- Keeps a tall wall panel of a cleanroom air shower down on its seals where it crosses a shelf in the wall.
- Datum: the level middle line of the shelf's front face. That face is 80 high and lies 8.8 behind the panel, which is 1.2 stainless 304 sheet.
- Two soft seals on the panel's back, 12 wide and 11 high when free, run 31 above and 31 below the line.
- Screws hold the panel at its middle and 450 to each side, 16 above and below the line, through 9 mm holes.
- The panel's side flanges stand 923.6 apart.
- Outward load: about 0.1 N/mm from each seal (estimate), plus 500 Pa on some 180 mm of panel height, together 0.3 N/mm.
- Surroundings: -5 to 45 °C, up to 85% humidity.
- 240 a year.

Between screws 450 apart, the seals and the air push the thin panel outward, and the seals have only 2.2 mm of squeeze to lose. The panel needs a stiff line across it.

I fold a channel from 1.2 mm stainless 304, cut by laser, and spot weld its web to the panel. Like the panel, it doesn't rust in damp air. A flat strip 20 wide would have 3 mm⁴ of stiffness; the channel has about 280. It bows 0.3 x 450⁴ / (185 x 193,000 x 280) = 1.2 mm at most, so about 1 mm of squeeze remains.

The channel is 8.8 deep, the whole gap, so its flanges land on the shelf and the panel can't be pushed in further. It is 20 wide because the screw holes leave 23 between them. At 900 long it reaches both outer screw columns and stays inside the panel's flanges.

The model, in build123d:

```python
"""Panel rib. Crosses a tall panel at the shelf, and keeps it down on the seals above and below.

x runs along the shelf's middle line and y up from it. z = 0 is the panel's back, 8.8 in front of the shelf's face; the flanges point to the shelf, toward -z.
"""

import math
from itertools import cycle, pairwise
from build123d import *

SKIN = 1.2
PANEL_D = 10
PANEL_RIB = (900, 20, PANEL_D - SKIN)  # length, web, flange
X = Vector(1, 0, 0)
Z = Vector(0, 0, 1)


def strip(start, heading, steps, t):
    """Section of a bent sheet. One face follows the steps, each a length or (radius, turn); the metal lies to its left."""
    at, way = Vector(*start), X.rotate(Axis.Z, heading)
    with BuildSketch() as section:
        with BuildLine():
            Line(at, at + Z.cross(way) * t)
            for step in steps:
                faces = (at, at + Z.cross(way) * t)
                if isinstance(step, tuple):
                    radius, turn = step
                    centre = at + Z.cross(way) * math.copysign(radius, turn)
                    for point in faces:
                        ThreePointArc(*[centre + (point - centre).rotate(Axis.Z, turn * k / 2) for k in range(3)])
                    at, way = centre + (at - centre).rotate(Axis.Z, turn), way.rotate(Axis.Z, turn)
                else:
                    for point in faces:
                        Line(point, point + way * step)
                    at += way * step
            Line(at, at + Z.cross(way) * t)
        make_face()
    return section.sketch


def folded(points, t, *radii):
    """The same, from the sharp corners of that face and their inside radii, which are one thickness if left out."""
    legs = [Vector(*b) - Vector(*a) for a, b in pairwise(points)]
    steps, used = [], 0
    for (leg, after), radius in zip(pairwise(legs), cycle(radii or [t])):
        turn = math.atan2(leg.cross(after).Z, leg.dot(after))
        r = radius + t * (turn > 0)
        setback = r * abs(math.tan(turn / 2))
        steps += [leg.length - used - setback, (r, math.degrees(turn))]
        used = setback
    return strip(points[0], math.degrees(math.atan2(legs[0].Y, legs[0].X)), [*steps, legs[-1].length - used], t)


def length_of(section, length):
    """A section, drawn in y and z, that runs along x."""
    with BuildPart() as piece:
        extrude(Plane.YZ * section, length / 2, both=True)
    return piece.part


def channel(length, web, flange, t):
    """A channel along x, its web on z = 0 and its flanges downward."""
    return length_of(folded([(web / 2, -flange), (web / 2, 0), (-web / 2, 0), (-web / 2, -flange)], t), length)


result = channel(*PANEL_RIB, SKIN)
```
